- The rolling lid of a butter dish, in classic fluted silver style with a beaded crown.
- Datum: its centre on the pivot axis; X along the axis, front −Y, z up.
- Pivot eyes: 4 mm spigots through the wall, shoulders at x = ±49.5.
- Bowl inside: reaches 47.4 mm from the datum. Its rolled edge spans z = 4 to 6.5 and must hide any cut-out in the lid.
- Rim: top face z = −4.5, underside −6. A slot behind y = −10.5, radius 45 to 55 mm, lets the lid through; ahead of that the rim is unbroken.
- Shut, the lid rests on the rim's front. Opened by at least 162 degrees, it stops against the rim.
- Handle: a bed of 49.55 mm radius on the front, z = 0.5 to 17, needs a plain surface.
- Load: let go, the lid lands open with 33 mJ; or 10 N pushed 69 mm from the axis.
- 20,000 a year.

A sphere centred on the axis keeps its gap while rolling, so the dome is one, 49.5 mm in radius, with a short straight skirt to z = −4.4. It is drawn from 0.5 mm brass and restruck in a fluted die.

The 50 flutes end about 58 degrees from the top. Lower down their round ends would undercut the die's pull, and the handle needs the plain band.

Opened 167 degrees, a straight edge would hit the unbroken rim. A notch behind each pivot, sloping 14 degrees, clears it and peaks at z = 4, where the bowl's rolled edge begins. The rear edge left between the notches meets the rim's underside at two points, 19 mm either side of the middle.

That landing bends the skirt at the notch roots, so they have a 6 mm radius and the brass keeps its hardness from the draw. The blank is under 1.6 diameters, so no anneal is needed. Life under repeated falls is to be tested.

The part in CadQuery (millimetres):

```python
"""Dome."""

import cadquery as cq
from math import atan, cos, radians, sin, tan

RIM_D = 127
DISH_T = 1.5
DOME_R, AXIS_H = 49.5, 4.5
DOME_T = 0.5
SKIRT = AXIS_H - 0.1  # below the axis; at the front it shuts on the rim
TRAVEL = 167  # until the dome's rear edge meets the underside of the rim's front, at STOP_Y
STOP_Y = (AXIS_H + DISH_T - SKIRT * cos(radians(TRAVEL))) / sin(radians(TRAVEL))
EAR_W, NOTCH_Y, NOTCH_SLOPE, NOTCH_R = 5, 5.5, 14, 6  # a well-rounded notch behind each pivot clears the slot's end when open
FLUTES = 50
FLUTE_ROWS = [(15.7, 0.35), (26, 0.6), (36, 0.8), (46, 0.85), (55, 0.65)]  # degrees from the top, height
FLUTE_SINK, FLUTE_FILL = 0.2, 0.98  # depth of a flute's base in the sphere, share of the pitch that it fills
CROWN_ANGLE, CROWN_BEADS, CROWN_BEAD_R, CROWN_BEAD_H = 13, 27, 1.45, 0.7
SOLDER = 0.05  # gap in a soldered seam
SPIGOT_D = 4


def flute(radius):
    """One convex flute on a sphere; it widens downward and is round at both ends."""
    rows, sections = [], []
    for angle, height in FLUTE_ROWS:
        out = cq.Vector(sin(radians(angle)), 0, cos(radians(angle)))
        half = FLUTE_FILL * radius * out.x * sin(radians(180 / FLUTES))
        top = height + FLUTE_SINK
        plane = cq.Plane(out * (radius - FLUTE_SINK), (0, 1, 0), (out.z, 0, -out.x))
        section = cq.Workplane(plane).moveTo(half, 0).threePointArc((0, top), (-half, 0)).close()
        rows.append((plane, half, top))
        sections.append(section.val())
    one = cq.Workplane(obj=cq.Solid.makeLoft(sections))

    # half a spherical cap at each end
    for (plane, half, top), side in ((rows[0], 1), (rows[-1], -1)):
        lean = atan(top / half)
        r = half / sin(2 * lean)
        cap = (
            cq.Workplane(plane)
            .moveTo(0, 0)
            .lineTo(side * half, 0)
            .threePointArc((side * r * sin(lean), top - r * (1 - cos(lean))), (0, top))
            .close()
            .revolve(180, (0, 0), (0, 1))
        )
        one = one.union(cap)
    return one


def dome_form(under, skirt=SKIRT):
    """The solid within the dome's outer face (under = 0) or inner face (under = DOME_T)."""
    radius = DOME_R - under
    pattern = flute(radius).val()
    form = (
        cq.Workplane("XZ")
        .moveTo(radius, 0)
        .threePointArc((radius * cos(radians(45)), radius * sin(radians(45))), (0, radius))
        .lineTo(0, -skirt)
        .lineTo(radius, -skirt)
        .close()
        .revolve(360, (0, 0), (0, 1))
    )
    flutes = (
        cq.Workplane("XY")
        .polarArray(0, 180 / FLUTES, 360, FLUTES)
        .eachpoint(lambda loc: pattern.moved(loc))
    )
    r = CROWN_BEAD_R - under / 2
    bead = (
        cq.Workplane("XY")
        .sphere(r)
        .rotate((0, 0, 0), (0, 1, 0), 90)
        .translate((0, 0, radius + CROWN_BEAD_H - r))
        .rotate((0, 0, 0), (0, 1, 0), CROWN_ANGLE)
        .val()
    )
    beads = (
        cq.Workplane("XY")
        .polarArray(0, 90, 360, CROWN_BEADS)
        .eachpoint(lambda loc: bead.moved(loc))
    )
    return form.union(flutes).union(beads)


peak = (NOTCH_Y, (STOP_Y - NOTCH_Y) * tan(radians(NOTCH_SLOPE)) - SKIRT)
trim = (
    cq.Sketch()
    .polygon([
        (EAR_W, -SKIRT),
        (EAR_W, -DOME_R),
        (STOP_Y, -DOME_R),
        (STOP_Y, -SKIRT),
        peak,
        (EAR_W, -SKIRT),
    ])
    .vertices(">Y")
    .fillet(NOTCH_R)
    .reset()
    .circle(SPIGOT_D / 2 + SOLDER)
)

dome = (
    dome_form(0)
    .cut(dome_form(DOME_T))
    .cut(cq.Workplane("YZ").placeSketch(trim).extrude(RIM_D, both=True))
)

result = dome
```
